- Rotor top of a drone motor: links the magnet ring to the shaft and seats the propeller. Up to 31,000 rpm, 0.2 N m.
- Heights count from the arm's top face.
- Shaft: 5.23 mm seat from 18.5 mm up, on a 7 mm collar. The propeller's 14.4 mm hub is clamped on the bell at 22 mm.
- Steel ring: 26 mm bore, 27.6 mm outside, from 7.5 to 16 mm.
- Fourteen arc magnets, 21 degrees each, are bonded in the ring from 7.5 to 14.5 mm. They need even spacing, though they pull at each other during bonding.
- Stator: 22 mm across; its copper ends at 16.3 mm and needs cooling air.
- The rotor gets balanced with putty inside the rim.
- 1,200 a year.

Runout matters most at this speed, so the shaft hole and the ring's spigot are turned on one axis from 7075 bar. Windows and comb are milled afterwards.

The spigot is 26.03 mm, a 0.03 mm press in the steel ring. Aluminium grows more than steel, so this joint tightens as the motor warms. The hole is 5.2 mm on a 5.23 mm shaft; 100 °C costs that press about 0.007 mm, and the propeller's clamping backs it up.

Below the pressed band the spigot runs on 3 mm as a comb of fourteen teeth. Its notches are 21.5 degrees wide, so each magnet sits within a quarter of a degree without a bonding jig.

Five windows of 42 degrees open the roof for air over the copper and leave 30 degree spokes, thickest at the hub. The roof clears the copper by 2.2 mm. Under the windows a closed rim, 24 mm inside, stiffens the bell and takes the putty.

The part in build123d (millimetres):

```python
"""Bell."""

from math import cos, radians, sin
from build123d import *

STATOR_H = 7
STATOR_Z = 7.5
BELL_D = 27.6
RING_BORE = 26
RING_TOP = 16
MAGNETS = 14
RING_PRESS, COMB_L, NOTCH_ANGLE = 0.03, 3, 21.5  # the bell's spigot is pressed into the ring, and runs on as a comb whose notches space the magnets
SPIGOT_Z, BELL_INSIDE_D, BELL_ROOF, BELL_EDGE, BELL_TOP, BELL_FLAT_D = STATOR_Z + STATOR_H, 24, 18.5, 19.3, 22, 14
COMB_Z = SPIGOT_Z - COMB_L
SPOKES, WINDOW_ANGLE, WINDOW_R, WINDOW_FILLET, SILL_Z, SILL_CHAMFER, SILL_ANGLE = 5, 42, 6.5, 1.6, 18.3, 0.8, 30
SILL_TOOL_R, SILL_TOOL_Z = BELL_D / 2 + 0.2, SILL_Z - SILL_CHAMFER - 0.2  # the point of the chamfer's cone
SEAT_D = 5.2
LEAD_IN = 0.3
EDGE_BREAK = 0.15


def turned(x, y, angle):
    a = radians(angle)
    return x * cos(a) - y * sin(a), x * sin(a) + y * cos(a)


def sector(inner, outer, angle):
    """A piece of a ring, about +x."""
    with BuildSketch() as face:
        Circle(outer)
        Circle(inner, mode=Mode.SUBTRACT)
        Polygon((0, 0), turned(2 * outer, 0, -angle / 2), turned(2 * outer, 0, angle / 2), align=None, mode=Mode.INTERSECT)
    return face.sketch


def section(*points):
    """The half section (radius, z) of a round piece."""
    with BuildSketch(Plane.XZ) as face:
        Polygon(*points, align=None)
    return face.sketch


def bell_window():
    with BuildSketch() as window:
        add(sector(WINDOW_R, BELL_D / 2 + 4, WINDOW_ANGLE))
        fillet(window.vertices(), WINDOW_FILLET)
    return window.sketch


def sill_chamfer():
    """What a 90 degree chamfer mill takes off a window's sill."""
    r, z, h = SILL_TOOL_R, SILL_TOOL_Z, 3
    with BuildPart() as cut:
        with BuildSketch(Plane.XZ.rotated((0, 0, -SILL_ANGLE / 2))):
            Polygon((r, z), (r + h, z + h), (r - h, z + h), align=None)
        revolve(axis=Axis.Z, revolution_arc=SILL_ANGLE)
        for side in (1, -1):
            with Locations(Rot(0, 0, side * SILL_ANGLE / 2) * Pos(r, 0, z)):
                Cone(0, h, h, arc_size=180, rotation=(0, 0, 90 - 90 * side), align=None)
    return cut.part


r, spigot, hole, inside, c = BELL_D / 2, (RING_BORE + RING_PRESS) / 2, SEAT_D / 2, BELL_INSIDE_D / 2, LEAD_IN
with BuildPart() as bell:
    revolve(section((hole, BELL_TOP), (BELL_FLAT_D / 2, BELL_TOP), (r, BELL_EDGE), (r, RING_TOP + EDGE_BREAK), (r - EDGE_BREAK, RING_TOP), (spigot, RING_TOP), (spigot, COMB_Z + c), (spigot - c, COMB_Z),
                    (inside, COMB_Z), (inside, BELL_ROOF), (hole + c, BELL_ROOF), (hole, BELL_ROOF + c)), Axis.Z)
    with BuildSketch(Plane.XY.offset(COMB_Z)):
        with PolarLocations(0, MAGNETS):
            add(sector(inside - 1, r, NOTCH_ANGLE))
    extrude(amount=COMB_L, mode=Mode.SUBTRACT)
    with BuildSketch(Plane.XY.offset(SILL_Z)):
        with PolarLocations(0, SPOKES, start_angle=180 / SPOKES):
            add(bell_window())
    extrude(amount=BELL_TOP, mode=Mode.SUBTRACT)
    with PolarLocations(0, SPOKES, start_angle=180 / SPOKES):
        add(sill_chamfer(), mode=Mode.SUBTRACT)

result = bell.part
```
